Where a servo's lead leaves its plastic case, something must keep out dust, water and petrol and save the wires from a sharp bend. The lead is three 1.4 mm wires bonded side by side; take its centre at the wall's outer face as datum. The wall is 1.8 mm thick, and its notch is 6.2 mm wide at the seam, 1.6 mm below the datum, closing in by 3.5 degrees a side up to its top at 1.6 mm above. The inner 0.95 mm of the wall runs on down as a locating lip, notched as well, to 2.9 mm below, where a cover closes it. A 0.6 mm O-ring lies round the lip, pressed by the cover into the corner under the seam, and crosses the notch. The car vibrates, and 50,000 are wanted yearly.

NBR stands up to petrol and is soft enough to seal by squeeze, so the grommet is moulded oversize where it meets the notch and the wires. Its neck is 6.6 mm wide and 3.4 mm high in a notch of 6.2 by 3.2. The three holes are 1.2 mm for 1.4 mm wires, joined by a slot for the bond between them.

A block under the inner part of the neck fills the gap in the lip, down to 2.9 mm below the lead. Without it the O-ring would have nothing to lie against, and the seam would be open there.

Flanges of 7.8 x 5 mm on both sides of the wall stop the grommet from being pulled through. The inner one is 1 mm thick. The outer one runs on as a sleeve 5.6 mm long that tapers to 6.8 x 3.6 mm, so the wires bend in rubber and not over the edge of the case.

CAD program (CadQuery, mm):

```python
"""Grommet. Its origin is where the lead passes the outer face of the case."""

import cadquery as cq

case_bottom = 7.5
lip_inset = 0.85
lip_wall = 0.95
lip_height = 1.3
lip_bottom = case_bottom - lip_height
wire_d, lead_z = 1.4, 9.1
notch_width = 6.2
notch_height = 3.2
grommet_squeeze, wire_grip = 0.2, 1.2  # the neck is larger than its notch, and the holes are smaller than the wires
grommet_flange, grommet_tip, grommet_length = (7.8, 5, 1), (6.8, 3.6), 5.6  # the length is the sleeve's, from the wall's outer face to its tip


def lead_way():
    """The way that seals and grips the three bonded wires."""
    slit = cq.Workplane("YZ").rect(2 * wire_d, wire_grip / 2).extrude(2 * grommet_length, both=True)
    return (
        cq.Workplane("YZ")
        .rarray(wire_d, 1, 3, 1)
        .circle(wire_grip / 2)
        .extrude(2 * grommet_length, both=True)
        .union(slit)
    )


neck = lip_inset + lip_wall
width, height, thickness = grommet_flange
flange_section = cq.Sketch().rect(width, height).vertices().fillet(0.6)
tip_section = cq.Sketch().rect(*grommet_tip).vertices().fillet(0.6)

sleeve = (
    cq.Workplane("YZ")
    .placeSketch(flange_section, tip_section.moved(cq.Location(cq.Vector(0, 0, grommet_length))))
    .loft()
)
notch_fill = (
    cq.Workplane("XY")
    .box(neck, notch_width + 2 * grommet_squeeze, notch_height + grommet_squeeze, centered=(False, True, False))
    .translate((-neck, 0, case_bottom - lead_z))
)
lip_fill = (
    cq.Workplane("XY")
    .box(lip_wall, notch_width + 2 * grommet_squeeze, lead_z - lip_bottom, centered=(False, True, False))
    .translate((-neck, 0, lip_bottom - lead_z))
)  # fills the gap in the lip
flange = cq.Workplane("YZ", origin=(-neck, 0, 0)).placeSketch(flange_section).extrude(-thickness)

grommet = sleeve.union(notch_fill).union(lip_fill).union(flange).cut(lead_way())

result = grommet
```
